A robot's elbow is moved by a linear actuator, and this is its sliding rod. At the lower end a bronze nut screws in with M22 × 1, 14 mm long, and its shoulder is the datum. The eye's axis must lie 242.8 mm above that. The eye belongs to a plastic rod end whose shoulder is 17 mm below its axis, with a 20.7 mm spigot, 16 long, held by an M5 cross bolt 24 mm below the axis. A lead screw with a 15 mm washer runs up inside. Outside, a plain plastic collar of 25.2 mm bore guides it over a stroke of about 103 mm. The pull reaches 600 N when someone leans on the arm. It works in chlorine mist; make 20 a year.

The outside must slide in the collar, the inside must pass the screw: bright 316L tube, 25 × 2 mm, does both. Its polished surface has 0.2 mm of play in the collar, and the 21 mm bore clears the washer. The commoner 304 comes in the same size, but it pits in chlorine mist, and a pitted rod wears the collar. 316L resists pitting better though not wholly, so the rod must still be wiped after spraying with a cloth wrung out in clean water. It must not be hosed: the collar has no lip, and water would run down past it into the actuator.

Length is 242.8 − 17 = 225.8 mm, from the nut's shoulder to the rod end's.

At the foot, M22 × 1 is cut 17 mm deep, which is longer than the nut's thread, so the nut seats on its shoulder. The fine pitch matters: the wall is still 1.5 mm thick outside the thread.

At the top a 5.1 mm hole crosses both walls, 7 mm from the end, for the bolt. At 600 N the bolt presses on the walls with 600/(2 × 5 × 2) = 30 MPa, and the tube's weakest section, 111 mm² outside the thread, sees 5.4 MPa.

Both outer edges are chamfered 0.5 mm, so they don't cut the collar when the rod is pushed in.

The model, in FreeCAD:

```python
"""Rear rod."""

import FreeCAD as App
import Part
from FreeCAD import Vector

LEAD_IN = 0.5
LEAN = 9.5
RISE = 11
LINK_L = 465
HEEL = (-76, 49)
TAIL = (-110, -8)
ROD_D = 25  # polished 316L tube, against chlorine mist
ROD_WALL = 2
NUT_Z = 118
NUT_GUIDE = 10
NUT_THREAD = 22
ROD_TAP = 17
ROD_END_NECK = 17
CROSS_BOLT = 24
BORE_EDGE = 0.3

# The boom in the link's frame, and the actuator's length between its two pins
BOOM = App.Placement(Vector(0, 0, LINK_L), App.Rotation(Vector(0, 1, 0), -LEAN - RISE))
foot = Vector(HEEL[0], 0, HEEL[1])
eye = BOOM.multVec(Vector(TAIL[0], 0, TAIL[1]))
SPAN = round((eye - foot).Length, 3)
ROD_L = round(SPAN - ROD_END_NECK - NUT_Z - NUT_GUIDE, 1)

# Outside, with a lead-in at both ends
tube = Part.makeCylinder(ROD_D / 2, ROD_L)
rims = [e for e in tube.Edges if isinstance(e.Curve, Part.Circle)]
tube = tube.makeChamfer(LEAD_IN, rims)

# Bore, chamfered at the top
bore_r = ROD_D / 2 - ROD_WALL
tube = tube.cut(Part.makeCylinder(bore_r, ROD_L))
tube = tube.cut(Part.makeCone(bore_r, bore_r + BORE_EDGE, BORE_EDGE, Vector(0, 0, ROD_L - BORE_EDGE)))

# Seat of the nut's thread
tube = tube.cut(Part.makeCylinder(NUT_THREAD / 2, ROD_TAP))

# Cross bolt of the rod end
bolt_z = ROD_L + ROD_END_NECK - CROSS_BOLT
tube = tube.cut(Part.makeCylinder(5.1 / 2, 2 * ROD_D, Vector(-ROD_D, 0, bolt_z), Vector(1, 0, 0)))

result = tube
Part.show(result)
```
